Needed: the sliding lower half of a telescopic leg for a fishing seat box, 18,000 a year.

All heights are from the outer tube's lower end, with the leg at its shortest.
- It slides in a collar with a 25.8 mm bore, whose clamping ribs touch a 25 mm circle. The collar reaches from 31 mm below to 30 mm above.
- A sleeve goes over its top, with a 24 mm skirt, a bore that narrows from 25.6 to 25.2 mm and a closed end 2.5 mm thick. At full reach the skirt lands on the collar.
- The outer tube's cap begins 410 mm above.
- Its foot has a socket whose floor is 57 mm below, and an M5 cross bolt 46 mm below that carries the load.
- Travel at least 300 mm, with 45 mm or more still in the outer tube at full reach.
- Load 1,100 N along the leg. It stands in mud and water and is clamped anywhere along its length.

A plain round tube does all of this: 25 mm outside with a 2 mm wall, in 6061-T6, sawn, drilled and anodised black against water and wear.

It is 461 mm long. From the socket's floor it reaches 404 mm above the datum, and the sleeve's end then clears the cap by 3.5 mm. That gives 404 - 24 - 30 = 350 mm of travel, with 54 mm still inside at full reach.

Fully out, 376 mm stands free below the collar. As a cantilever it would buckle at π² x 69,000 x 9,630 / (4 x 376²) = 11.6 kN, ten times the load.

The only other feature is a 5.3 mm cross hole 11 mm from the lower end. If the bolt bore on the tube alone, 1,100 N over two 2 mm walls and 5 mm of bolt would be 55 MPa, which the alloy takes easily.

CAD program (FreeCAD, mm):

```python
"""Inner leg. z = 0 is the ground under the foot; the outer tube's lower end, from which the brief measures, is at z = BEAM_LOW."""

import FreeCAD as App
import Part
from FreeCAD import Vector

BEAM_LOW = 67
INNER_D, INNER_WALL, INNER_LOW, INNER_STROKE = 25, 2, 10, 350
COLLAR_SPIGOT = 30
PLUG_H = 24
INNER_TOP = BEAM_LOW + COLLAR_SPIGOT + PLUG_H + INNER_STROKE
PIVOT_Z = 21
PIVOT_HOLE = 5.3

base = Vector(0, 0, INNER_LOW)
length = INNER_TOP - INNER_LOW
leg = Part.makeCylinder(INNER_D / 2, length, base).cut(
    Part.makeCylinder(INNER_D / 2 - INNER_WALL, length, base)
)
pivot = Part.makeCylinder(
    PIVOT_HOLE / 2, 2 * INNER_D, Vector(0, -INNER_D, PIVOT_Z), Vector(0, 1, 0)
)

result = leg.cut(pivot)
Part.show(result)
```
